Five insulated power devices on the mains side of a supply give off 38 W into this piece, which must be earthed. Measure from its middle plane, the board's top and the front post. Two earthed posts, 73 apart, end 4.4 above the board in M3 studs 6 long.

Device screws, M3, are 18.8 up: on the right 12, 32 and 54 back, on the left 21 and 43. The devices end 25 up. A cable tray lies 63.4 up, with M3 screws 11 and 63 back.

On the left, capacitors 45 high stand from 20 to 45 mm out. On the right, a choke 36 high stands from 16.5 to 28.5 out, and a card at 41. A transformer ends 8 in front of the front post. Air flows lengthwise, and a temperature sensor needs a thread in the front end. Yearly need: 50,000.

The free space lies above the neighbours, so the section is a tree: a 6 mm web, 59 high, with seven fins near the top. It is extruded in 6063-T6, sawn to 82 mm, drilled and tapped.

Each fin reaches as far as its height allows. On the left the top three go out 34 mm and pass 6 mm over the capacitors; the others stop at 15, 5 mm short of them. On the right five go out 34 and pass 4.5 mm over the choke; the last two stop at 12. The sides add up to about 610 cm².

Fins are 1.7 thick at a pitch of 5.3. The deepest gaps are 31 by 3.6, nearly 9 to 1, so a heat-sink extruder has to make the die.

The web takes every thread. Devices on its two sides are staggered, so their screws cannot meet. Blind threads 7 deep below take the 6 mm studs, which carry and earth the sink. The top fin is flat, and the tray lies on it and closes the air path.

CAD program (CadQuery, mm):

```python
"""Finned heat sink, placed as in the supply's case.

x runs to the right, y to the back, z up. The brief's middle plane is at x = 3.5,
its front post at y = 129 and the board's top at z = 6.6.
"""

import cadquery as cq

SHEET = 1.0
M3 = 3
PCB = 1.6
BOARD_Z = 5
DECK = BOARD_Z + PCB
FINNED_X, FINNED_T, FINNED_Y, FIN_T, FIN_PITCH = 3.5, 6, (125, 207), 1.7, 5.3
FINS = [(34, 34)] * 3 + [(15, 34)] * 2 + [(15, 12)] * 2  # reach to the left and right, from the top down, clear of capacitors and choke
POST_H = 10
FINNED_Z, POSTS = SHEET + POST_H, [(FINNED_X, y) for y in (129, 202)]
TRAY_Z = 70
TRAY_SCREWS = [(FINNED_X, y) for y in (140, 192)]
DEVICE_HOLE = 18.8
DEVICE_Y = (183, 141, 161, 150, 172)  # bridge, boost diode, transistors
SENSOR_Z = 56
BLIND_THREAD = 7

height = TRAY_Z - FINNED_Z
length = FINNED_Y[1] - FINNED_Y[0]

# Web and fins
sink = cq.Workplane("XY", origin=(FINNED_X, FINNED_Y[0], FINNED_Z)).box(
    FINNED_T, length, height, centered=(True, False, False)
)
for i, (left, right) in enumerate(FINS):
    fin = cq.Workplane(
        "XY", origin=(FINNED_X - left, FINNED_Y[0], TRAY_Z - i * FIN_PITCH - FIN_T)
    ).box(left + right, length, FIN_T, centered=False)
    sink = sink.union(fin)
sink = sink.edges("|Y").fillet(0.6)

# Holes through the web behind power devices
device_holes = (
    cq.Workplane("YZ", origin=(FINNED_X, 0, 0))
    .pushPoints([(y, DECK + DEVICE_HOLE) for y in DEVICE_Y])
    .circle(M3 / 2)
    .extrude(FINNED_T / 2, both=True)
)

# Blind threads for the posts, the tray and the sensor
post_holes = (
    cq.Workplane("XY", origin=(0, 0, FINNED_Z))
    .pushPoints(POSTS)
    .circle(M3 / 2)
    .extrude(BLIND_THREAD)
)
tray_holes = (
    cq.Workplane("XY", origin=(0, 0, TRAY_Z))
    .pushPoints(TRAY_SCREWS)
    .circle(M3 / 2)
    .extrude(-BLIND_THREAD)
)
sensor_hole = (
    cq.Workplane("XZ", origin=(FINNED_X, FINNED_Y[0], SENSOR_Z))
    .circle(M3 / 2)
    .extrude(-BLIND_THREAD)
)

result = sink.cut(device_holes).cut(post_holes).cut(tray_holes).cut(sensor_hole)
```
